Design the roof of a racing quadcopter's body, on which a 265 g battery pack is strapped and pressed down at 8 g, about 21 N near y 3. From the craft's centre, nose toward -y, it rests on posts with M3 threads at (±15.25, -41), (±13, 24) and (±13, 59) and on two camera cheeks with M3 threads at (±14, -69); a tail bulkhead stands at y 64.4. The pilot's camera has a 20.5 mm lens barrel reaching 17.5 mm from a pivot at y -64.5, 15 mm below the roof's underside, and tilts up to 40°. Two 20 mm straps hold the pack, the rear one where the side covers leave room, from y 29 to 51. Stack bolts end 1.0 mm below the roof. It's used outdoors, should be light and cheap to replace, and 3,000 are needed a year.

The pack's 21 N falls between posts 65 mm apart and makes a moment of 21 x 44 x 21 / 65 = 299 N mm. I rout the plate from 2 mm phenolic laminate, which is light and cheap and stands in for the T700 carbon of craft for sale. At the front strap's slots 24 mm of width remains, so the stress is 299 / 16 = 19 MPa. The sag is about 0.8 mm, just inside the 1.0 mm over the stack bolts.

The front strap passes through two 22 x 2 mm slots at x ±13, each with a 3.3 mm rail outside it. The rear strap goes round a waist 30 mm wide and 21 mm long, which keeps it from sliding.

With the camera tilted to 40°, the lens rim rises about 3.6 mm above the plate's underside. The front edge is therefore notched back to y -64.5, between two lobes that carry the cheek screws. Three windows on the centre line save about a gram.

The part in CadQuery (millimetres):

```python
"""Top plate."""

import cadquery as cq

SIDES = (1, -1)
M3_HOLE = 3.2
TOP_T = 2
TAIL_Y = 64
STRAP_X, STRAP_Y, STRAP_SLOT = 13, 3, (22, 2)  # for the front 20 mm strap; pack and straps are the pilot's
WAIST_X, WAIST_Y = 15, (29, 50)  # the rear strap goes round the top plate's waist
FRONT_POST, MID_POST, REAR_POST = (15.25, -41), (13, 24), (13, 59)
PIVOT_Y = -64.5
CAGE_X = 14
CAGE_TOP_SCREW = -4.5


def outline(corners):
    """A polygon whose corners (x, y) or (x, y, radius) are rounded one by one."""
    points = [cq.Vector(*c[:2]) for c in corners]
    face = cq.Face.makeFromWires(cq.Wire.makePolygon(points, close=True))
    for x, y, radius in (c for c in corners if len(c) > 2):
        corner = min(face.Vertices(), key=lambda v: (v.Center() - cq.Vector(x, y)).Length)
        face = face.fillet2D(radius, [corner])
    return face


def about_y(half):
    """The corners of the +X half, and their mirror images."""
    return [*half, *((-c[0], *c[1:]) for c in half[::-1] if c[0])]


def pair(x, y):
    return [(side * x, y) for side in SIDES]


def rounded_block(width, length, radius):
    return (
        cq.Workplane("XY")
        .box(width, length, TOP_T, centered=(True, True, False))
        .edges("|Z")
        .fillet(radius)
    )


MOUNT_PLACES = pair(CAGE_X, PIVOT_Y + CAGE_TOP_SCREW) + pair(*FRONT_POST)
DECK_POSTS = pair(*MID_POST) + pair(*REAR_POST)
NOSE_LOBES = [(8.5, PIVOT_Y, 2), (10.2, -73.4, 2), (18.2, -73.4, 3), (18.2, -63, 3), (17, -57, 4), (17.4, -50, 4), (19.6, -46, 3), (19.6, -37, 3)]

half = [*NOSE_LOBES, (17.3, -32, 4), (17.3, 8, 10), (17.9, 15, 6), (17, 26, 4), (WAIST_X, WAIST_Y[0], 1.3), (WAIST_X, WAIST_Y[1], 1.3), (19.5, 52, 1.5), (19.5, 57, 3), (15, TAIL_Y, 3)]
plate = (
    cq.Workplane(obj=cq.Solid.extrudeLinear(outline(about_y(half)), cq.Vector(0, 0, TOP_T)))
    .cut(rounded_block(6.6, 35, 2.5).translate((0, 17, 0)))
    .cut(rounded_block(9, 24, 3).translate((0, -19, 0)))
    .pushPoints([(0, 48)])
    .slot2D(14, 3.6, 90)
    .cutThruAll()
    .pushPoints(pair(STRAP_X, STRAP_Y))
    .slot2D(*STRAP_SLOT, 90)
    .cutThruAll()
    .pushPoints(MOUNT_PLACES + DECK_POSTS)
    .circle(M3_HOLE / 2)
    .cutThruAll()
)

result = plate
```
